- Holds a small infrared distance sensor behind the window at each front corner of a robot cleaner. Two in each robot, 200,000 a year.
- Datum: the window's inner face at the sensor's middle; x along the window, z inward from it.
- Window: inner radius 158 mm, curved about an upright axis. Its recess is 12 mm high.
- Sensor board: 25.5 by 8.4 by 1 mm, from x −9 to 16.5, lying at z 9. One hole at x 13 for a 2.2 by 5.5 mm screw.
- On the board, facing the window: an LED at x 3 and a phototransistor at x −3, or the reverse.
- The phototransistor must see the LED's light only after it has left the window.
- It rides on the bumper and takes its knocks.

An opaque wall between LED and phototransistor is the whole task, so this is a small box with two cells, injection moulded in black ABS.

- The box is 18 by 8.4 mm, as high as the board and well inside the 12 mm recess. It is 9 mm deep, so the board closes its back.
- The wall between the cells is 1.2 mm at the board. Each cell ends in a floor with a 3.4 mm aperture in front of its part, which narrows beam and view.
- The front is cut to the window's 158 mm radius. A flat front would touch only at the box's ends and leave 0.26 mm open in the middle, where light could creep across; the curve also gives glue an even seat.
- An ear carries a 4.8 mm boss at x 13 with a 1.75 pilot for the board's screw. The boss stops 1.5 mm short of the datum, clear of the curved window.

CAD program (FreeCAD, mm):

```python
"""Corner holder. Its face is curved to lie on the bumper's window."""

import math

import FreeCAD as App
import Part
from FreeCAD import Vector

DRAFT = 0.6
SIDES = (1, -1)  # right, left
PILOT_22 = 1.75
CORNER_R = 158.0
CLIFF_L = 18.0
CLIFF_W = 8.4
CLIFF_H = 9.0
CLIFF_EAR = 13.0
OPTO_X = 3.0
APERTURE_D = 3.4
BELOW = -1.0  # the block starts below the curved face, which trims it


def rect(x0, x1, y0, y1, r, z):
    """Wire of a rectangle with round corners at height z."""
    up = Vector(0, 0, 1)
    return Part.Wire([
        Part.makeLine(Vector(x0 + r, y0, z), Vector(x1 - r, y0, z)),
        Part.makeCircle(r, Vector(x1 - r, y0 + r, z), up, 270, 360),
        Part.makeLine(Vector(x1, y0 + r, z), Vector(x1, y1 - r, z)),
        Part.makeCircle(r, Vector(x1 - r, y1 - r, z), up, 0, 90),
        Part.makeLine(Vector(x1 - r, y1, z), Vector(x0 + r, y1, z)),
        Part.makeCircle(r, Vector(x0 + r, y1 - r, z), up, 90, 180),
        Part.makeLine(Vector(x0, y1 - r, z), Vector(x0, y0 + r, z)),
        Part.makeCircle(r, Vector(x0 + r, y0 + r, z), up, 180, 270),
    ])


def inset(height):
    return height * math.tan(math.radians(DRAFT))


def prism(x0, x1, y0, y1, r, start, end):
    """A block with round corners and draft; it narrows from start to end."""
    d = inset(abs(end - start))
    return Part.makeLoft([
        rect(x0, x1, y0, y1, r, start),
        rect(x0 + d, x1 - d, y0 + d, y1 - d, r - d, end),
    ], True, True)


def ear(x0, x1, width, z0, z1):
    """A flat bar along x with a round end about x1."""
    w = width / 2
    a, b = Vector(x0, -w, z0), Vector(x1, -w, z0)
    c, d = Vector(x1, w, z0), Vector(x0, w, z0)
    wire = Part.Wire([
        Part.makeLine(a, b),
        Part.Arc(b, Vector(x1 + w, 0, z0), c).toShape(),
        Part.makeLine(c, d),
        Part.makeLine(d, a),
    ])
    return Part.Face(wire).extrude(Vector(0, 0, z1 - z0))


def sensor_cells(floor):
    """An opaque box with a cell for the LED and one for the phototransistor, each with its aperture. The board lies on z = CLIFF_H."""
    body = prism(-CLIFF_L / 2, CLIFF_L / 2, -CLIFF_W / 2, CLIFF_W / 2, 1.5, CLIFF_H, BELOW)
    body = body.fuse(ear(CLIFF_L / 2 - 0.5, CLIFF_EAR, 6, CLIFF_H - 1.5, CLIFF_H)).removeSplitter()
    for s in SIDES:
        x0, x1 = sorted((s * 0.6, s * (CLIFF_L / 2 - 1.2)))
        body = body.cut(prism(x0, x1, -CLIFF_W / 2 + 1.2, CLIFF_W / 2 - 1.2, 0.5, CLIFF_H, floor))
        body = body.cut(Part.makeCylinder(APERTURE_D / 2, floor - BELOW + 1, Vector(s * OPTO_X, 0, BELOW - 1)))
    return body


p = sensor_cells(1.5)

boss_h = CLIFF_H - 1.5 - 1.5
boss = Part.makeCone(4.8 / 2 - inset(boss_h), 4.8 / 2, boss_h, Vector(CLIFF_EAR, 0, 1.5))
p = p.fuse(boss).removeSplitter()
p = p.cut(Part.makeCylinder(PILOT_22 / 2, CLIFF_H + 1, Vector(CLIFF_EAR, 0, 0)))

p = p.common(Part.makeCylinder(CORNER_R, 2 * CLIFF_W, Vector(0, -CLIFF_W, CORNER_R), Vector(0, 1, 0)))

result = p
Part.show(result)
```
